- The rider-side half of a rounded pod that encloses the joint between a wheelchair's left arm and its armrest, and gives the hand a place to rest.
- Datum: the seam plane, z toward the rider; u up the arm's axis, v square to it, up and back. The arm's tube ends at u = -34.
- Outer half: 98 mm wide, from u = -53 to a round end at u = 49. It offers screw bosses for 2.9 mm tapping screws, 17 mm beyond the seam, at (u, v) = (-42, ±39) and (12, -35).
- Arm: 63.5 mm wide, its face at z = 5.5.
- Armrest: a bar 12.7 thick with its side at z = 23, tapped M4 at (-21, 22) and (-8, -36). It leaves the pod at the upper rear.
- Hand screw on the arm at u = -47, 25 mm across; fingers must reach it. The pod moves 48 mm up along u with the armrest, and the screw stays.
- The seat cushion starts at z = 41.
- 4,000 a year, outdoors.

The armrest carries the rider's weight, so this half only has to be a stiff, smooth shell. I mould it in PC-ABS with a 2.2 mm wall and 1.5° of draft, 32.5 mm deep, with a 3 mm round along the rim of the face.

Two bosses end on the armrest's side at z = 23 and take M4 screws, which fix the pod to the part it moves with. Three longer pillars reach 17 mm past the seam to the outer half's bosses. Their screws sit deep in wells, so short ones do and all heads face the rider's side, leaving the outside clean.

Round the hand screw is a 44 mm well with a thin wall, which leaves about 9 mm for fingertips all round. It ends 0.6 mm short of the arm. At the pod's foot the well is open, so the pod can rise past the screw.

Notches let the arm and the armrest out. The lower end of the face is cut back at 45°. The round along the rim ends at this cut, which alone would leave sharp edges just where fingers reach in. So the cut has a 2 mm round along its outline, and the mouth of the hand screw's well has one of 1 mm.

CAD program (CadQuery, mm):

```python
"""Inner hand rest."""

import math
import cadquery as cq

WALL, DRAFT = 2.2, 1.5  # moulded covers


def polar(centre, radius, angle):
    return centre[0] + radius * math.cos(math.radians(angle)), centre[1] + radius * math.sin(math.radians(angle))


def heading(point, origin):
    return math.degrees(math.atan2(point[1] - origin[1], point[0] - origin[0]))


def slope(angle):
    return math.tan(math.radians(angle))


TYRE_R = 100
AXLE = (0, TYRE_R)
ARM_ANGLE = 50

FRAME_BOX = (63.5, 25.4, 2.8, 3)
FRAME_Y = 232
COVER_W = 98
GRIP_U = 583
GRIP_WELL_D = 44
CUT_ROUND, MOUTH_ROUND = 2, 1  # where fingers reach in; the mouth's round runs across the cut's, so it is the smaller
POD_U, POD_FROM, POD_Y, POD_HALF, POD_TAPER = 630, 577, 237.5, 32.5, 21
POD_SCREWS, POD_BOSS = [(-42, -39), (-42, 39), (12, -35)], 17
REST_KNEE = (279, 622)
REST_SLOPE = 27
REST_W = 46
REST_T = 12.7
REST_SCREWS = (104, 163)


def post(d, z0, z1, spots, draft):
    """Round bosses or wells from z0 to z1; they narrow toward z1."""
    height = abs(z1 - z0)
    cone = cq.Solid.makeCone(
        d / 2, d / 2 - height * slope(draft), height, cq.Vector(0, 0, z0), cq.Vector(0, 0, 1 if z1 > z0 else -1)
    )
    return cq.Workplane("XY").pushPoints(spots).eachpoint(lambda loc: cone.moved(loc), True)


WELL_D = 6.4  # for a tapping screw 2.9


def on_rest(run, rise=0):
    """A point on the armrest's slope, measured from the underside of its knee."""
    return polar(polar(REST_KNEE, run, -REST_SLOPE), rise, 90 - REST_SLOPE)


def in_pod(point):
    centre = polar(AXLE, POD_U, ARM_ANGLE)
    return polar((0, 0), math.dist(point, centre), heading(point, centre) - ARM_ANGLE)


def pod_body(inset):
    r, foot, corner = COVER_W / 2 - inset, POD_FROM - POD_U + inset, 4 - inset
    body = (
        cq.Workplane("XY")
        .moveTo(foot + corner, -r)
        .lineTo(0, -r)
        .tangentArcPoint((r, 0), relative=False)
        .tangentArcPoint((0, r), relative=False)
        .lineTo(foot + corner, r)
        .tangentArcPoint((foot, r - corner), relative=False)
        .lineTo(foot, corner - r)
        .tangentArcPoint((foot + corner, -r), relative=False)
        .close()
        .extrude(POD_HALF - inset, taper=DRAFT)
        .faces(">Z")
        .edges()
        .fillet(3 - inset)
    )
    z = POD_HALF - POD_TAPER - 0.4 * inset
    slant = (
        cq.Workplane("XZ")
        .polyline([(foot - 5, z - 5), (foot + 40, z + 40), (foot - 5, z + 40)])
        .close()
        .extrude(COVER_W, both=True)
    )
    return body.cut(slant)


FOOT = POD_FROM - POD_U
REST_WELLS = [in_pod(on_rest(run, REST_T / 2)) for run in REST_SCREWS]
# On the other arm, which has the joystick, a control box's mount lies between the pod and the armrest; here nothing does.
REST_SEAT = REST_W / 2
GRIP_WELL, GRIP_WELL_FLOOR = [(GRIP_U - POD_U, 0)], POD_Y - FRAME_Y + 0.6

# x is u about the pod's centre, y is v, z points away from the seam.
half = pod_body(0).faces(">(-1,0,1)").edges().fillet(CUT_ROUND).cut(pod_body(WALL))

# The ways out for the arm frame and the armrest
frame_notch = (
    cq.Workplane("XY")
    .moveTo(FOOT + 1.5, 0)
    .rect(9, FRAME_BOX[0] + 2 * 1.6)
    .extrude(POD_Y - FRAME_Y + 0.6, taper=3)
)
rest_notch = (
    cq.Workplane("XY")
    .polyline([in_pod(on_rest(run, rise)) for run, rise in ((66, -1.5), (90, -1.5), (90, REST_T + 1.5), (66, REST_T + 1.5))])
    .close()
    .extrude(REST_W / 2 + 0.3, taper=3)
)
half = half.cut(frame_notch).cut(rest_notch)

# Bosses, trimmed to end within the walls
within = (
    cq.Workplane("XZ")
    .polyline([
        (FOOT + 1, -POD_BOSS - 1),
        (COVER_W, -POD_BOSS - 1),
        (COVER_W, POD_HALF - 1),
        (FOOT + POD_TAPER, POD_HALF - 1),
        (FOOT + 1, POD_HALF - POD_TAPER),
    ])
    .close()
    .extrude(COVER_W, both=True)
)
for bosses in (
    post(WELL_D + 4.8, POD_HALF, -POD_BOSS, POD_SCREWS, 0.8),
    post(12.6, POD_HALF, REST_SEAT, REST_WELLS, 1),
    post(GRIP_WELL_D + 3.6, POD_HALF, GRIP_WELL_FLOOR, GRIP_WELL, DRAFT),
):
    half = half.union(within.intersect(bosses))

# Wells and screw holes
half = (
    half.cut(post(WELL_D + 1.4, POD_HALF, 2 - POD_BOSS, POD_SCREWS, 0.8))
    .cut(post(9, POD_HALF, REST_SEAT + 2, REST_WELLS, 1))
    .cut(post(GRIP_WELL_D, POD_HALF, GRIP_WELL_FLOOR, GRIP_WELL, DRAFT))
    .cut(cq.Workplane("XY", origin=(0, 0, -POD_BOSS)).pushPoints(POD_SCREWS).circle(3.2 / 2).extrude(3))
    .cut(cq.Workplane("XY", origin=(0, 0, REST_W / 2)).pushPoints(REST_WELLS).circle(4.5 / 2).extrude(POD_HALF - REST_W / 2))
)


def on_mouth(edge):
    p = edge.positionAt(0.5)
    return p.z > GRIP_WELL_FLOOR + 1 and math.dist((p.x, p.y), GRIP_WELL[0]) < GRIP_WELL_D / 2 + 0.1


# The mouth of the hand screw's well: all edges on its wall but the one at its floor
result = half.edges().filter(on_mouth).fillet(MOUTH_ROUND)
```
